Needed: a cap for the front end of a pruner's moving handle tube, 12,000 a year. It closes the tube round the steel lever and is the surface on which the handle stops.

- Datum: centre of the tube's front end, x rearward along the tube.
- The tube is 28 mm outside.
- A flat lever tang, 24.8 × 5 mm, enters the tube on its axis.
- A 6 mm pin crosses tube and tang at x = 11, square to the tang's flat sides. Seen from the front with the bumper's side up, it goes in from the right. There it ends 16.2 mm from the axis; its other end stops inside the tube's wall, 13.8 mm from the axis. It can hold the cap too.
- A rubber bumper meets the cap on one narrow side of the tang, from x = 5 to 21.6. The cap's surface there must lie about 15.3 mm from the axis.
- A hard squeeze presses the bumper on with up to 2 kN.
- The cap shows, and it meets rain, sap and knocks.

This is a visible cover backed by a metal tube, so a polypropylene moulding is enough, and the colour goes right through.

The 28.24 mm bore slips over the tube and widens slightly for the core. The outside widens with it, from about 30.3 to 30.8 mm, so the wall stays near 1 mm and cools evenly. The bumper's load passes through this thin wall into the tube.

The front wall is 2.5 mm thick, with a 25.1 × 5.2 mm slot that fits closely round the tang.

The rear rim is cut at 10°. On the bumper's side the cap reaches x = 23.2, past the bumper's last contact at 21.6; on the other side it ends at 17.8.

The 6 mm cross hole is drilled after moulding, so the mould needs no side cores. The handle's own pin then holds the cap without another fastener.

CAD program (CadQuery, mm):

```python
"""Ferrule. Origin at the centre of its front face, 2.5 mm ahead of the tube's front end.

X runs rearward along the tube; the bumper is on the -Y side.
FERRULE_X and TANG_PIN_X count along the handle from the lever's pivot.
"""

from math import cos, radians, sin
import cadquery as cq

HANDLE_D = 28
LEVER_T = 5
TANG_W = 24.8
FERRULE_X, FERRULE_D, FERRULE_L, FERRULE_END = 59.5, 30.7, 23, 2.5
TANG_PIN_X, TANG_PIN_D = 73, 6  # put in from the -Z side, so only that wall is drilled

FERRULE_RIM = cq.Plane(
    origin=(FERRULE_L, 0, 0),
    xDir=(0, 0, 1),
    normal=(cos(radians(190)), sin(radians(190)), 0),
)


def turned(corners):
    """A solid of revolution about X from corners (place along the axis, radius)."""
    return cq.Workplane("XY").polyline(corners).close().revolve(360, (0, 0, 0), (1, 0, 0))


def ferrule_core():
    bore = HANDLE_D / 2 + 0.12
    return turned([(FERRULE_END, 0), (FERRULE_END, bore), (FERRULE_L + 4, bore + 0.25), (FERRULE_L + 4, 0)])


def ferrule_moulding():
    body = turned([(0, 0), (0, FERRULE_D / 2 - 0.2), (FERRULE_L + 3, FERRULE_D / 2 + 0.05), (FERRULE_L + 3, 0)])
    beyond_rim = cq.Workplane(FERRULE_RIM).rect(60, 60).extrude(-20)
    return (
        body.faces("<X").edges().fillet(1.5)
        .cut(beyond_rim)
        .cut(ferrule_core())
        .cut(cq.Workplane("XY").box(10, TANG_W + 0.3, LEVER_T + 0.2))
    )


pin_hole = (
    cq.Workplane("XY", origin=(TANG_PIN_X - FERRULE_X, 0, 0))
    .circle(TANG_PIN_D / 2)
    .extrude(-40)
)

result = ferrule_moulding().cut(pin_hole)
```
